On each side of a competition robot two cross rails butt against a side rail, with a climbing post standing between them. This piece ties the three rails together on top. The origin is the post's axis, x outboard, y rearward.

- All rails are 25.4 mm wide tubes with 3.2 mm walls, their tops level.
- Cross rails: centred on y = -45.7 and +45.7. Side rail: centred on x = 38.1.
- Post: 50.8 mm square, passing upward.
- A winch lies along x, inboard of the post. Its end at the post is a block 50.8 mm wide; from x = -82 inboard it is up to 60 mm in diameter. After this piece is fixed it is lowered in from above, 50 mm inboard of its place, and then slides outboard to the post.
- A launcher wall stands at x = -91.
- Load: the hanging post pulls up 340 N, 38 mm inboard of the side rail's middle. The floor pan, about 54 mm below, shares the twist.
- Needed: 2 a year, one for each side.

The post twists the side rail by 340 N x 38 mm = 13 N m. With the pan 54 mm below, that puts about 240 N in the plane of this piece, so a flat plate does the job and needs no flange. I laser-cut it from 3 mm 6061. Two rivets hold the side rail at about 120 N each, which is 8 MPa on the edge of a hole; two more hold each cross rail.

The shape is a C that opens inboard. Its slot is 64 mm wide, so the winch's 50.8 mm block passes down with 6.6 mm a side; the 60 mm part goes down inboard of the arms. Around the post it narrows to leave 0.6 mm before and behind and 1.6 mm outboard. The arms end at x = -80, short of the launcher wall. Being flat, the same piece turned over fits the other side, so one drawing covers both.

The part in CadQuery (millimetres):

```python
"""Gusset, drawn from the robot's middle: the post's axis is at x = 292.1, y = -60. The underside lies on z = 0."""

import cadquery as cq

INCH = 25.4
RIVET_HOLE = 4.9
HALF = 342.9
RAIL_W = 25.4
RAIL_X = HALF - RAIL_W / 2
POST_X, POST_Y = HALF - RAIL_W - INCH, -60
CROSS_Y = (POST_Y - 45.7, POST_Y + 45.7)
SHEET = 3
GUSSET_IN, GUSSET_RIVETS = 212, (224, 250)

GUSSET_HOLES = [(x, y) for x in GUSSET_RIVETS for y in CROSS_Y] + [(RAIL_X, POST_Y), (RAIL_X, CROSS_Y[1])]

front, rear, post = CROSS_Y[0] - RAIL_W / 2, CROSS_Y[1] + RAIL_W / 2, INCH + 0.6
notch_x = POST_X + post + 1  # the closed end of the notch round the post

gusset = (
    cq.Workplane("XY")
    .polyline([
        (GUSSET_IN, front),
        (HALF, front),
        (HALF, rear),
        (GUSSET_IN, rear),
        (GUSSET_IN, POST_Y + 32),
        (POST_X - 35, POST_Y + 32),
        (POST_X - 29, POST_Y + post),
        (notch_x, POST_Y + post),
        (notch_x, POST_Y - post),
        (POST_X - 29, POST_Y - post),
        (POST_X - 35, POST_Y - 32),
        (GUSSET_IN, POST_Y - 32),
    ])
    .close()
    .extrude(SHEET)
)

# The notch's closed end has tighter corners than the rest
gusset = gusset.edges("|Z").filter(lambda e: abs(e.Center().x - notch_x) > 0.01).fillet(3)
gusset = gusset.edges("|Z").filter(lambda e: abs(e.Center().x - notch_x) < 0.01).fillet(1.5)

gusset = (
    gusset.faces(">Z")
    .workplane(origin=(0, 0, 0))
    .pushPoints(GUSSET_HOLES)
    .hole(RIVET_HOLE)
)

result = gusset
```
